A robot finger's last joint is made to follow its middle joint by a link on two hardened 2 mm pins, 23.8 mm apart, which runs in a slot 2.6 mm wide. Taking the lower pin as origin and the line to the upper one as the axis, the middle joint's own 2 mm pin crosses the slot 5.1 mm along and 1.0 mm to one side when the finger is straight; at full bend the last joint's 2 mm pin comes to 20.7 mm along and 2.2 mm to the other side, and the link must touch neither. Pressing with 10 N at 17 mm beyond the last joint puts about 75 N of compression on it. The yearly need is 400.

A straight bar would run into the middle joint's pin, so the link is cranked: its centre line swings out to 1.6 mm from the axis, on the side away from that pin, then dips 0.4 mm past the axis before it reaches the upper eye, away from the last joint's pin. That leaves about 0.3 mm at the first pin and 0.2 mm at the second.

The crank costs bending. With 75 N at 1.6 mm on a section 2.3 mm wide and 2.0 thick, bending gives 68 MPa and compression 16. Tempered spring steel takes that easily and wears well on the pins, which are harder still.

The shape is flat, so it is laser-cut from 2 mm sheet and only the two holes are reamed, to 2.03 mm, for a running fit. The eyes have a radius of 1.9 mm. In the slot there is 0.3 mm of air on each side. Blackening with a film of oil keeps off rust indoors.

The model, in CadQuery:

```python
"""Tip link."""

import math
import cadquery as cq

PIN_RUN = 2.03  # reamed hole that turns on a pin
EYE_R = 1.9
LINK_T, LINK_WAIST, LINK_R = 2.0, 1.15, 1.6
MIDDLE_L = 22.0
MIDDLE_Y = -2.6
TIP_Y = -3.2
TIP_LEVER = (3.8, -60)
TIP_ANCHOR = (-1.6, -4.9)  # from the middle joint
TIP_LINK_BENDS = ((4.8, 1.6), (10.0, -0.4))  # along the link, and off its line: it passes round both pivots


def polar(length, angle, about=(0, 0)):
    return about[0] + length * math.cos(math.radians(angle)), about[1] + length * math.sin(math.radians(angle))


def belt(*wheels):
    """The outline of a belt laid anticlockwise round wheels (u, v, radius): radius 0 is a corner, a negative one a hollow."""
    runs = []
    for (u0, v0, r0), (u1, v1, r1) in zip(wheels, wheels[1:] + wheels[:1]):
        out = math.degrees(math.atan2(v1 - v0, u1 - u0) - math.acos((r0 - r1) / math.hypot(u1 - u0, v1 - v0)))
        runs.append((polar(r0, out, (u0, v0)), polar(r1, out, (u1, v1)), out))
    outline = cq.Workplane("XY").moveTo(*runs[-1][1])
    for (u, v, r), (_, come, before), (leave, reach, after) in zip(wheels, runs[-1:] + runs[:-1], runs):
        wrap = (after - before) % 360 if r > 0 else -((before - after) % 360)
        if r and math.dist(come, leave) > 1e-6:
            outline = outline.threePointArc(polar(r, before + wrap / 2, (u, v)), leave)
        outline = outline.lineTo(*reach)
    return outline.close()


def flat_link(length, thickness, bends=()):
    """A link with an eye at 0 and at length, cranked through bends."""
    nodes = [(0, 0), *bends, (length, 0)]
    turns = [(b[0] - a[0]) * (c[1] - b[1]) - (b[1] - a[1]) * (c[0] - b[0]) for a, b, c in zip(nodes, nodes[1:], nodes[2:])]
    neck = math.sqrt((EYE_R + LINK_R) ** 2 - (LINK_WAIST + LINK_R) ** 2)

    def flank(side):
        """Wheels along one edge: a fillet at each eye, and one at each bend."""
        wheels = []
        for eye, toward, way in ((nodes[0], nodes[1], 1), (nodes[-1], nodes[-2], -1)):
            angle = math.degrees(math.atan2(toward[1] - eye[1], toward[0] - eye[0]))
            wheels.append((*polar(LINK_WAIST + LINK_R, angle + 90 * side * way, polar(neck + 0.05, angle, eye)), -LINK_R))
        crooks = [(u, v - side * LINK_R, LINK_R + LINK_WAIST) if turn * side < 0 else (u, v + side * (LINK_R + LINK_WAIST), -LINK_R) for (u, v), turn in zip(bends, turns)]
        return [wheels[0], *crooks, wheels[1]]

    return (
        belt((0, 0, EYE_R), *flank(-1), (length, 0, EYE_R), *flank(1)[::-1])
        .extrude(thickness)
        .faces(">Z")
        .workplane(origin=(0, 0, 0))
        .pushPoints([(0, 0), (length, 0)])
        .hole(PIN_RUN)
    )


ANCHOR = (MIDDLE_Y + TIP_ANCHOR[0], TIP_ANCHOR[1])
TIP_PIN = polar(*TIP_LEVER, (TIP_Y, 0))


def raised(place, z):
    return place[0], place[1] + z


length = MIDDLE_L

result = flat_link(math.dist(ANCHOR, raised(TIP_PIN, length)), LINK_T, TIP_LINK_BENDS)
```
